We need a hand screw that clamps the scriber of a height gauge. It passes down through the roof of a steel sleeve and presses on a thin bronze shoe that lies on the scriber's shank.

Measure from the shoe's upper face, along the screw's axis. The sleeve's roof runs from 1.5 to 6.5 mm above it and is tapped M4. The slider's case stands 10.5 mm to one side of the axis and runs up past the screw, so fingers have to work in that gap.

Holding 10 N at the scriber's edge takes about 50 N on the shoe; design for 100 N from fingers alone. The screw comes right out whenever the scriber is moved, several times a day, with oily hands. Make 4,000 a year.

For 100 N on the shoe, an M4 thread needs about 0.2 × 4 × 100 = 80 N·mm. On a 12 mm head that is 80/12 = 7 N from each of two opposed fingers, which oily hands can give on a knurl (the model leaves it out). The 6 mm head radius leaves 4.5 mm to the slider's case.

The head's underside stands 12.5 mm above the shoe, so 6 mm above the sleeve. Fingers get under it, and it cannot ground on the sleeve before the scriber is tight. The head is 5.5 mm tall, with 0.8 mm bevels on both rims.

The thread runs 10.9 mm from the tip and fills the whole 5 mm roof. Above it a 3 mm neck gives the threading tool its run-out. The tip is bevelled to 3 mm, which helps it find the thread each time it is put back.

Stainless 303 cuts freely and needs no plating. Everything is turned, knurled and threaded from bar in one chucking.

CAD program (CadQuery, mm):

```python
"""Thumbscrew."""

import cadquery as cq

THUMB_D, THUMB_H, THUMB_L = 12, 5.5, 12.5


def turned(profile):
    """Feature: a closed profile of (diameter, z), revolved about Z."""
    points = [(d / 2, z) for d, z in profile]
    return cq.Workplane("XZ").polyline(points).close().revolve(360, (0, 0), (0, 1))


THUMB_THREAD = (0, THUMB_L - 1.6)
THUMBSCREW = [(3, 0), (4, 0.5), (4, THUMB_THREAD[1]), (3, THUMB_THREAD[1]), (3, THUMB_L), (THUMB_D - 1.6, THUMB_L), (THUMB_D, THUMB_L + 0.8),
              (THUMB_D, THUMB_L + THUMB_H - 0.8), (THUMB_D - 1.6, THUMB_L + THUMB_H)]

result = turned([(0, 0), *THUMBSCREW, (0, THUMB_L + THUMB_H)])
```
